A delivery robot has a rocking arm on each side, with a drive wheel at one end and a caster at the other. Design what carries the arms under the chassis. 1,500 a year.

Measured from the robot's centre line and the arms' common pivot line:
- The chassis plate's flat underside lies 12.5 mm above the pivot line. It has M6 threads at ±45 mm, and at ±88 mm clearance holes that lead to M6 threads above it. All are screwed from below.
- Each arm is 36 mm wide, centred at ±121 mm. Its two polymer bushes have a 16 mm bore and 1 mm flanges of 24 mm diameter on both sides.
- A 22 mm washer must keep each arm on.
- The arms rock about 5° each way. The drive wheels must stay parallel.
- Worst load: 800 N upward at one wheel, 175 mm from the centre line.
- Mop water reaches it, and the bushes run dry.

Two separate stub axles would each add an alignment error, so one bar carries both arms. I saw it from 25 mm square stainless bar. Its flat top then bolts straight against the plate with the pivot line 12.5 mm below, and its end faces cover the bushes' 24 mm flanges.

Each end is turned to a journal of 15.97 mm, a running fit in the bushes. The journal is 38.3 mm long: 36 for the arm, 2 for the flanges and 0.3 of end float. An M6 thread in each end takes the washer's screw.

The journal's root is the weak section. 800 N × 73 mm is 58 N m, and over 400 mm³ that gives 146 MPa, below the yield of 303, which is about 240. The end thread's drilling stops 12 mm short of the root, so that section is solid.

Stainless needs no plating, which would spoil the fit. Grade 303 turns and taps easily. Four 6.6 mm cross holes take the chassis screws.

The part in build123d (millimetres):

```python
"""Rocker axle. One bar carries both rockers, so that the drive wheels stand parallel. It lies along z."""

import math
from build123d import *

WHEEL_D = 165
AXLE_Z = WHEEL_D / 2
CASTER_H = 95
CHASSIS_Z = CASTER_H
ROCKER_X = 121
BEAM, BEAM_SCREW_X, BEAM_POST_X, JOURNAL_D, END_FLOAT = 2 * (CHASSIS_Z - AXLE_Z), 45, 88, 16, 0.3  # the square rocker axle
BUSH_FLANGE = 1
CARRIER_W = 36
CLEAR_M6 = 6.6
TAP_DRILL = {3: 2.5, 4: 3.3, 5: 4.2, 6: 5.0, 8: 6.8}
WAIST_THREAD = 18
WAIST_DRILL = 26
X, Y, Z = Vector(1, 0, 0), Vector(0, 1, 0), Vector(0, 0, 1)
SIDES = (-1, 1)


def tan(degrees):
    return math.tan(math.radians(degrees))


def facing(at, way, x_dir=None):
    """A place whose z points that way."""
    way = Vector(way)
    return Plane(origin=at, z_dir=way, x_dir=x_dir or (X if abs(way.X) < 0.5 else Y.cross(way))).location


def peg(at, way, d, length, draft=0.0):
    """A round peg that starts with diameter d and widens by its draft."""
    plane = Plane(facing(at, way))
    return Solid.make_cone(d / 2, d / 2 + length * tan(draft), length, plane) if draft else Solid.make_cylinder(d / 2, length, plane)


def turned(*outline):
    """A solid of revolution about z from its (radius, z) corners."""
    with BuildPart() as body:
        with BuildSketch(Plane.XZ):
            Polygon(*outline, align=None)
        revolve(axis=Axis.Z)
    return body.part


def tapped(at, way, d, thread, depth):
    """A blind tapped hole; depth is that of the drill's point."""
    r = TAP_DRILL[d] / 2
    return turned((0, 0), (d / 2, 0), (d / 2, thread), (r, thread), (r, depth - r / tan(59)), (0, depth)).moved(facing(at, way))


BEAM_END, JOURNAL_L, JOURNAL = ROCKER_X - CARRIER_W / 2 - BUSH_FLANGE - END_FLOAT / 2, CARRIER_W + 2 * BUSH_FLANGE + END_FLOAT, JOURNAL_D - 0.03
BEAM_HOLES = [s * x for x in (BEAM_SCREW_X, BEAM_POST_X) for s in SIDES]

with BuildPart() as axle:
    Box(BEAM, BEAM, 2 * BEAM_END)
    Cylinder(JOURNAL / 2, 2 * (BEAM_END + JOURNAL_L))  # e8 journals of the bushes
    rims = axle.edges().filter_by(GeomType.CIRCLE).sort_by(Axis.Z)
    chamfer([rims[0], rims[-1]], 0.5)
    add([tapped(s * (BEAM_END + JOURNAL_L) * Z, -s * Z, 6, WAIST_THREAD, WAIST_DRILL) for s in SIDES], mode=Mode.SUBTRACT)
    add([peg((-BEAM / 2, 0, z), X, CLEAR_M6, BEAM) for z in BEAM_HOLES], mode=Mode.SUBTRACT)

result = axle.part
```
